One bar runs down each long side of a laser cutter's bed, as a border and as the anchor for clamps that hold the sheet. It lies on a steel strip with five M5 threads, 780 mm apart and centred on the bed's length. It fits between two end bars 3415 mm apart.

The sheet rests 56.5 mm above the strip and can be up to 20 mm thick. Each clamp is a strap held by an M5 x 40 screw from above, 28.5 mm outside the sheet's edge. A heel screw 17 mm further out presses down on the bar. The clamps are used at 127.5 mm from the middle and every 380 mm from there towards the loading end, five places in all. Blade ends come to 13.5 mm inboard of the clamp screws. Sheets slide across the top. 200 a year.

A hollow bar suits this: long clamp screws need depth below the thread, and the fixing screws can hide inside. I saw it from 30 x 50 mm 6063 tube with 5 mm walls, then drill, tap and paint it. It is 3413 mm long, 1 mm clear of the end bars at each end. At 3415 mm it would fill the gap exactly, with nothing left for the saw's tolerance and the paint. All holes are measured from the middle. Its top is 6.5 mm below the sheet, so nothing catches.

The clamp threads are 6.5 mm inboard of the bar's middle. On the centreline the heel screw, 17 mm out, would miss a bar only 15 mm wide on that side; shifted, it lands 4.5 mm inside the edge. The 5 mm wall gives M5 one diameter of thread.

The fixing screws drop through 10 mm holes in the roof and clamp the floor through 5.5 mm holes, so their heads stay out of the sheet's way.

The five clamp places are repeated in the other half. Turned end for end, the same bar then fits the opposite side, and the spare threads serve shorter sheets.

The part in CadQuery (millimetres):

```python
"""Side bar, drawn about its own middle, 25 above the strip; x runs along it and +y points to the sheet."""

import cadquery as cq

SIDES = (-1, 1)  # the two halves of the bar's length
CLEAR = {3: 3.4, 4: 4.5, 5: 5.5, 6: 6.6, 8: 9, 10: 11}
LEG_X = (270, 2075, 3880)
CROSS_PITCH = 1215
CROSS_X = [LEG_X[0] + k * CROSS_PITCH for k in range(4)]
BED_MID = (CROSS_X[0] + CROSS_X[3]) / 2
BED_L = 3475
BAR_W = 30
BAR_H = 50
BAR_WALL = 5
BAR_R = 2
BAR_ACCESS = 10
BAR_PLAY = 1  # clear at each end, for the saw's tolerance and the paint
BAR_SCREWS = [k * 780 for k in range(-2, 3)]
CLIP_SEAT_X = [2220 + 380 * k for k in range(5)]
CLIP_IN = 6.5

length = BED_L - 2 * (BAR_W + BAR_PLAY)
bolts = [(x, 0) for x in BAR_SCREWS]
clips = [(s * (x - BED_MID), CLIP_IN) for s in SIDES for x in CLIP_SEAT_X]

top = cq.Workplane("XY", origin=(0, 0, BAR_H / 2))
bottom = cq.Workplane("XY", origin=(0, 0, -BAR_H / 2))

bar = (
    cq.Workplane("XY")
    .box(length, BAR_W, BAR_H)
    .edges("|X")
    .fillet(BAR_R)
    .cut(cq.Workplane("XY").box(length, BAR_W - 2 * BAR_WALL, BAR_H - 2 * BAR_WALL))
)
bar = bar.cut(top.pushPoints(bolts).circle(BAR_ACCESS / 2).extrude(-BAR_WALL))
bar = bar.cut(bottom.pushPoints(bolts).circle(CLEAR[5] / 2).extrude(BAR_WALL))
bar = bar.cut(top.pushPoints(clips).circle(5 / 2).extrude(-BAR_WALL))

result = bar
```
